A bought gripper has to go on the end of a bracket whose screw pattern does not match. This adapter goes between them. Datum: the common centre line; x across the bracket's narrow side.

- Bracket end: 46 mm (x) by 100 mm (y), with four M8 threads, 17 mm deep, at x ±12, y ±32.
- Gripper foot: round, 138 mm across, with two flats at y ±56, and four M8 threads, 17 mm deep, at x ±46, y ±26. Its body hides them from the front.
- Both faces must sit flat, with no screw head standing out.
- The gripper must come off while the adapter stays on the bracket.
- Load: 35 Nm of bending from gripper and workpiece.
- Room: 160 mm across, 30 mm along the centre line.
- Splashed with coolant; light.
- 1,500 a year.

The two patterns do not overlap, so one plate can hold both sets of screws, driven from opposite sides. Those into the bracket go in from the gripper's side and are covered by it. Those into the gripper go in from behind. At x ±46 their counterbores start almost 16 mm outside the bracket's edge, so a key reaches them and the gripper comes off alone.

All heads are sunk 11 mm. A thickness of 26 mm leaves 15 mm under them, and M8 × 30 screws then enter the 17 mm threads by 15.

A round disc is the quickest shape to make: turned from 6061-T6 bar, then drilled from both faces. At 150 mm across it supports the whole of the gripper's foot with a 6 mm rim, which widens to 19 mm beside the foot's flats. Both edges are chamfered by 1 mm, and it is left bare, as this alloy resists coolant splash.

The part in FreeCAD (millimetres):

```python
"""Gripper plate."""

import FreeCAD as App
import Part
from FreeCAD import Vector

CLEAR = {3: 3.4, 4: 4.5, 5: 5.5, 6: 6.6, 8: 9, 10: 11, 12: 13.5, 16: 17.5, 20: 22}
SINK = {4: 8, 5: 9.5, 6: 11, 8: 14.5}  # counterbores
Z = Vector(0, 0, 1)


def four(x, y):
    return [(x, y), (-x, y), (-x, -y), (x, -y)]


def screws(size, depth, spots, sink, z, way):
    """Clearance holes with counterbores that enter a face at z; way points into the metal."""
    holes = []
    for x, y in spots:
        at = Vector(x, y, z)
        holes.append(Part.makeCylinder(CLEAR[size] / 2, depth, at, way))
        holes.append(Part.makeCylinder(SINK[size] / 2, sink, at, way))
    return holes


GRIPPER_PLATE_THICK = 26

piece = Part.makeCylinder(150 / 2, GRIPPER_PLATE_THICK)
piece = piece.makeChamfer(1, [e for e in piece.Edges if isinstance(e.Curve, Part.Circle)])

GRIPPER_PLATE_SCREWS = screws(8, GRIPPER_PLATE_THICK, four(12, 32), sink=11, z=GRIPPER_PLATE_THICK, way=-Z)
GRIPPER_SCREWS = screws(8, GRIPPER_PLATE_THICK, four(46, 26), sink=11, z=0, way=Z)
cuts = GRIPPER_PLATE_SCREWS + GRIPPER_SCREWS

result = piece.cut(cuts).removeSplitter()
Part.show(result)
```
